Background: a double-acting air cylinder of 25 mm bore, built 3,000 times a year. Its piston turns air pressure into push and pull and carries the front end stop. Datum: the face on the rod's side.

Requirements:
- Seat the end of a 12 mm rod 3.3 mm deep. An M5 bolt runs through into the rod and clamps with about 6 kN.
- Behind, locate a magnet holder by its 11.9 mm pilot, whose tip bears 5.5 mm from the datum. The holder's next shoulder starts 1.6 mm behind that tip.
- Hold a double-acting seal, 25 x 18 x 2.3 mm.
- Let no air pass along the bolt; an O-ring 5 x 1.5 mm is available.
- Keep a rubber bumper, 22 x 14.6 x 3.2 mm with a bead 22.8 mm across and 0.8 mm high at its back, standing 1.6 mm proud. It presses with up to 1.6 kN.
- Never touch the bore.

Every feature is round and shares one axis, which makes this a turned part. 6061-T6 keeps the moving mass low and bears the clamp: the rod's end face presses on 43 mm², so 6,000 / 43 = 140 MPa.

The outside is 24.8 mm, leaving 0.1 mm all round to the bore. The seal sits in a groove 2.5 mm wide with an 18 mm root.

In front, the bumper's seat is 22 mm across and 1.6 mm deep, with a 22.9 mm undercut at its floor that the bead snaps into. Between this seat and the seal groove 1.3 mm of metal remains. At 1.6 kN it bends at about 60 MPa.

Below the rod pocket, a recess 8.6 mm across and 1.15 mm deep squeezes the O-ring by 23% under the rod's end. The rear pocket is 12 mm across and 1.5 mm deep, so the holder bears on its floor and its shoulder stays 0.1 mm clear.

The model, in CadQuery:

```python
"""Piston. The rod's side is z = 0."""

import cadquery as cq

BORE = 25
EDGE = 0.3  # lead-in and edge break
M5_CLEAR = 5.3
ROD_D = 12
PISTON_D, PISTON_L = BORE - 0.2, 7
ROD_POCKET = 3.3
PISTON_SEAL_ID = 18
PISTON_GROOVE_AT, PISTON_GROOVE_W = 2.9, 2.5
PISTON_GASKET_RECESS = (8.6, 1.15)
PILOT_D, PILOT_DEPTH = 12, 1.5  # the magnet holder's pilot in the piston
BUMPER_SEAT = (22, 1.6)
BEAD_H = 0.8
BEAD_GROOVE_D = 22.9

INNER_EDGE = cq.selectors.RadiusNthSelector(0)


def ring_groove(root_d, outer_d, at, width):
    """The ring that cuts a groove round the z axis."""
    return cq.Workplane("XY").workplane(offset=at).circle(outer_d / 2).circle(root_d / 2).extrude(width)


piston = cq.Workplane("XY").circle(PISTON_D / 2).extrude(PISTON_L).edges("%CIRCLE").chamfer(EDGE)
piston = piston.cut(ring_groove(PISTON_SEAL_ID, BORE, PISTON_GROOVE_AT, PISTON_GROOVE_W))

# bumper seat, with the bead's groove at its floor
piston = piston.faces("<Z").workplane().hole(*BUMPER_SEAT)
piston = piston.faces("<Z").edges(INNER_EDGE).chamfer(EDGE)
bead_groove = (
    cq.Workplane("XY")
    .workplane(offset=BUMPER_SEAT[1] - BEAD_H)
    .circle(BEAD_GROOVE_D / 2)
    .extrude(BEAD_H)
)
piston = piston.cut(bead_groove)

# rod pocket, with a lead-in at the seat's floor
piston = piston.faces("<Z").workplane().hole(ROD_D, ROD_POCKET)
pocket_mouth = cq.selectors.BoxSelector(
    (-ROD_D / 2 - EDGE, -ROD_D / 2 - EDGE, BUMPER_SEAT[1] - 0.1),
    (ROD_D / 2 + EDGE, ROD_D / 2 + EDGE, BUMPER_SEAT[1] + 0.1),
    boundingbox=True,
)
piston = piston.edges("%CIRCLE").edges(pocket_mouth).chamfer(EDGE)

# gasket recess and screw hole
piston = (
    piston.faces("<Z").workplane().hole(PISTON_GASKET_RECESS[0], ROD_POCKET + PISTON_GASKET_RECESS[1])
    .faces("<Z").workplane().hole(M5_CLEAR)
)

# pilot
piston = piston.faces(">Z").workplane().hole(PILOT_D, PILOT_DEPTH)
piston = piston.faces(">Z").edges(INNER_EDGE).chamfer(EDGE)

result = piston
```
